Each jaw of a robot's gripper is swung by a small gear that a sliding rack turns through 76°. Datum: the gear's axis.

- Rack: module 1.5, 20° pressure angle, hardened, pitch line 15 mm from the axis.
- Pivot: a fixed 6 mm pin, with a bought plain bush 8 mm outside and 12 mm long, to be pressed into the gear.
- Two steel link plates, 3.4 mm thick, lie against the gear's faces with 13 mm between them. Both must turn with it, without play.
- Timing: the links' centre line lies 2° from the middle of a tooth.
- Torque: 23 Nm in use, 32.5 Nm at worst, in both directions, slowly.
- Damp and some grit.
- 50 a year.

A pitch line at 15 mm and module 1.5 give 20 teeth. The gear fills the 13 mm between the plates.

At 32.5 Nm the tooth force is 32.5/0.015 = 2.17 kN, and the tooth root bears 2,167/(13 × 1.5 × 0.32) = 347 MPa. That calls for 42CrMo4, turned, hobbed, then hardened in oil and tempered.

The links are joined by two 3 mm pins that pass through gear and both plates. Their holes lie opposite each other on a 14 mm circle, on the links' centre line. Each pin takes 32.5/(2 × 0.007) = 2.3 kN in double shear, or 164 MPa, so hardened dowels are used. The circle leaves 1.5 mm of steel to the bore and 4.6 mm to the tooth roots.

Hardening distorts small holes, and any play here would show at the fingertips. So the 8 mm bore and both pin holes are left under size and ground afterwards.

CAD program (build123d, mm):

```python
"""Jaw pinion."""

import math
from build123d import *

XY = Location()


def polar(radius, angle, about=(0, 0)):
    return about[0] + radius * math.cos(math.radians(angle)), about[1] + radius * math.sin(math.radians(angle))


def ring_of(circle, count, start=0, about=(0, 0)):
    return [polar(circle / 2, start + 360 * k / count, about) for k in range(count)]


def axis(frame, way=(0, 0, 1)):
    return tuple(round(v, 9) + 0.0 for v in (frame * Pos(*way)).position - frame.position)


JAW_SHUT = 0
JAW_OPEN = 76
JAW_MODULE, JAW_TEETH, PINION_HALF, PINION_PINS, BACKLASH = 1.5, 20, 6.5, 14, 0.1  # at 32.5 Nm the teeth bear 350 MPa at the root and 1130 on the flank
JAW_MIDDLE = (JAW_SHUT + JAW_OPEN) / 2
PINION_PHASE = (270 - JAW_MIDDLE) % (360 / JAW_TEETH)
PINION_HOLES = ring_of(PINION_PINS, 2, -PINION_PHASE)


def closed(bends):
    """The face within a row of points and three-point arcs, joined by straight lines."""
    with BuildSketch(mode=Mode.PRIVATE) as sketch:
        with BuildLine():
            for bend, following in zip(bends, bends[1:] + bends[:1]):
                if len(bend) == 3:
                    ThreePointArc(*bend)
                if (Vector(bend[-1]) - Vector(following[0])).length > 1e-6:
                    Line(bend[-1], following[0])
        make_face()
    return sketch.sketch


def disc(d, *centres):
    with BuildSketch(mode=Mode.PRIVATE) as sketch:
        with Locations(*(centres or [(0, 0)])):
            Circle(d / 2)
    return sketch.sketch


def gear(module, teeth):
    """Involute teeth of 20 degrees, one on +X."""
    pitch, pressure = module * teeth / 2, math.radians(20)
    base, root, tip = pitch * math.cos(pressure), pitch - 1.25 * module, pitch + module
    involute = lambda a: math.tan(a) - a
    half = lambda r: math.degrees(math.pi / 2 / teeth - BACKLASH / 2 / pitch + involute(pressure) - involute(math.acos(min(base / r, 1))))
    flank = (base, pitch, tip)
    bends = []
    for a in (360 * k / teeth for k in range(teeth)):
        bends += [[polar(root, a - half(base))], [polar(r, a - half(r)) for r in flank], [polar(r, a + half(r)) for r in flank[::-1]], [polar(root, a + half(base))]]
    return closed(bends)


def pad(sketch, z0, z1, on=XY, mode=Mode.ADD):
    extrude(sketch.moved(on * Pos(0, 0, min(z0, z1))), abs(z1 - z0), dir=axis(on), mode=mode)


def pocket(sketch, z0, z1, on=XY):
    pad(sketch, z0, z1, on, Mode.SUBTRACT)


stock = 0

with BuildPart() as pinion:
    pad(gear(JAW_MODULE, JAW_TEETH), -PINION_HALF, PINION_HALF)
    pocket(disc(8 - 2 * stock), -PINION_HALF, PINION_HALF)
    pocket(disc(3 - 2 * stock, *PINION_HOLES), -PINION_HALF, PINION_HALF)

result = pinion.part
```
